This fixed axle carries a cable roller between two steel ears, each 2.66 mm thick with a 10.5 mm hole, whose outer faces are 67 mm apart. The roller turns on it through two nylon bushes with 10.45 mm bores, which reach to within 0.6 mm of the ears' inner faces and have their middles 15.7 mm inside the ears' mid-planes. At worst one bush presses with 5.9 kN and the other hardly at all. An M10 × 1.5 lock nut, 10 mm high, is run up until it just seats, and at least two threads must show beyond it. Owners undo it with ordinary spanners after years of rain and salt. Two go into each cable guide, so 100,000 are needed a year.

Bending decides the steel. The ear nearer the loaded bush reacts with 4.5 kN. As a point load that gives 4,500 × 15.7 / 98 mm³ = 720 MPa, past the 640 at which class 8.8 yields. The bolt flexes and moves the load towards the ear, which lowers the stress, but a pull test must prove it. I have it cold headed from 23MnB4, thread rolled, hardened and zinc plated.

The shank is 10 mm, which leaves the bushes running play. Its length is 67 + 10 + 4 = 81 mm, so 4 mm stands beyond the nut. The thread is rolled only on the last 14.75 mm. It starts 0.75 mm inside the far ear's outer face, so both bushes run on plain shank, though that ear bears partly on thread.

The hexagon head is 16 mm across flats and 6.4 mm high, a common spanner size. A 0.4 mm radius under it eases the corner, and a 0.9 mm chamfer on the tip leads the bolt through the bushes and into the nut.

The part in OpenSCAD (millimetres):

```openscad
// Short bolt.

$fn = 96;

WIDTH = 67;
AXLE_D = 10;
FLATS = 16;  // heads as ISO 4014, nuts ISO 10511
HEAD_HIGH = 6.4;
NUT_HIGH = 10;
TAIL = 4;  // at least, beyond the nut
TIP_EDGE = 0.9;
HEAD_ROOT = 0.4;
HEX_LAND = 7.7;  // radius of the face inside the turned-off corners
SHORT_BOLT = ceil(WIDTH + NUT_HIGH + TAIL);

// A hexagon on z = 0, its corners turned off at 30 degrees.
module hexagon(height) {
    rim = HEX_LAND + height / 2 / tan(30);
    intersection() {
        cylinder(d = FLATS / cos(30), h = height, $fn = 6);
        rotate_extrude()
            polygon([
                [0, 0],
                [HEX_LAND, 0],
                [rim, height / 2],
                [HEX_LAND, height],
                [0, height]
            ]);
    }
}

module shank(length) {
    r = AXLE_D / 2;
    steps = $fn / 4;
    rotate_extrude()
        polygon(concat(
            [[0, -length], [r - TIP_EDGE, -length], [r, -length + TIP_EDGE]],
            // The shank's upper circle, where it meets the head
            [for (i = [0 : steps])
                let (a = 180 - 90 * i / steps)
                [r + HEAD_ROOT + HEAD_ROOT * cos(a), -HEAD_ROOT + HEAD_ROOT * sin(a)]],
            [[r + HEAD_ROOT, HEAD_HIGH / 2], [0, HEAD_HIGH / 2]]
        ));
}

union() {
    hexagon(HEAD_HIGH);
    shank(SHORT_BOLT);
}
```
